Each side brush of a street sweeper can swing inward by 29° about an upright pivot. This part joins the brush's 5 mm base plate, which lies under it, to that pivot. Take the pivot's axis as datum. The pivot's threaded boss has a 28 mm spigot that enters from above. M8 screws join the base plate 10 mm ahead and 46 mm behind the axis, 38 mm to each side. An 8 mm thick arm runs rearward from the pivot and swings between screw heads; its rest stop is one more M8 screw, 46 behind and 10.5 to the outboard side. The gearbox begins 29 mm ahead. A kerb can push back with 1.2 kN, 45 mm below this part. It works in spray and grit, and 300 are needed a year, half for each side of the machine.

The kerb's push makes 1,200 × 45 = 54 N m, which tries to fold the part across its pivot hole. A flat 4 mm plate, 108 mm wide less that hole, has only 213 mm³ there and would leave most of the bending to the 5 mm base plate. So I fold both sides up into a channel 81 mm high, which raises the section to about 12,000 mm³. It is laser-cut and bent in two strokes. The four outer screw holes end 3.8 mm from where the bends begin, less than the 8 mm (twice the thickness) that keeps a hole round, so they are cut at 6 mm and drilled to 8.4 mm after bending.

The channel is 100 mm wide inside. At full swing the arm comes to about 41 mm from the middle at the rear edge, so it clears the 50 mm. In front the channel ends 25 mm ahead of the axis, 4 mm short of the gearbox.

The floor has a 28.3 mm hole for the boss, which is welded in, and six 8.4 mm holes. Two of these are rest-stop places, one on each side of the middle, so the same part serves left and right. Each upright also has two 9 mm holes.

The part in CadQuery (millimetres):

```python
"""Brush carrier. The pivot's axis is at x = -852, y = 0, and x runs to the rear; the underside is at z = 177."""

import cadquery as cq

BOSS_SPIGOT = 28
ARM_T = 8
FOOT_Z = 172
FOOT_T = 5
FOOT_BOLTS = ((-834, 0), 56, 76)
GEARBOX_W = 108
CARRIER_X, CARRIER_H, CARRIER_T = (-877, -788), 81, 4
SWING_X = -852
STOP_HEAD = 13
SIDES = (-1, 1)


def grid(centre, dx, dy):
    return [(centre[0] + a * dx / 2, centre[1] + b * dy / 2) for a in SIDES for b in SIDES]


CARRIER_Z = FOOT_Z + FOOT_T
STOP_X, STOP_Y = FOOT_BOLTS[0][0] + FOOT_BOLTS[1] / 2, (ARM_T + STOP_HEAD) / 2 + 0.02  # the arm swings between the heads of two foot bolts


def foot_bolts():
    """The two near the middle take the stop of a left or a right brush."""
    return grid(*FOOT_BOLTS) + [(STOP_X, s * STOP_Y) for s in SIDES]


length = CARRIER_X[1] - CARRIER_X[0]
inside = (
    cq.Workplane("XY", origin=(CARRIER_X[0], 0, CARRIER_Z + CARRIER_T))
    .box(length, GEARBOX_W - 2 * CARRIER_T, CARRIER_H, centered=(False, True, False))
    .edges("|X and <Z").fillet(CARRIER_T)
)
carrier = (
    cq.Workplane("XY", origin=(CARRIER_X[0], 0, CARRIER_Z))
    .box(length, GEARBOX_W, CARRIER_H, centered=(False, True, False))
    .edges("|X and <Z").fillet(2 * CARRIER_T)
    .cut(inside)
    .edges("|Y and >Z").fillet(20)
)
carrier = (
    carrier.copyWorkplane(cq.Workplane("XY", origin=(0, 0, CARRIER_Z)))
    .pushPoints(foot_bolts()).circle(4.2).extrude(CARRIER_T, combine="cut")
    .copyWorkplane(cq.Workplane("XY", origin=(SWING_X, 0, CARRIER_Z)))
    .circle(BOSS_SPIGOT / 2 + 0.15).extrude(CARRIER_T, combine="cut")
    .copyWorkplane(cq.Workplane("XZ", origin=(CARRIER_X[0] + 40, 0, CARRIER_Z)))
    .pushPoints([(0, h) for h in (28, 60)]).circle(4.5).extrude(GEARBOX_W, both=True, combine="cut")
)

result = carrier
```
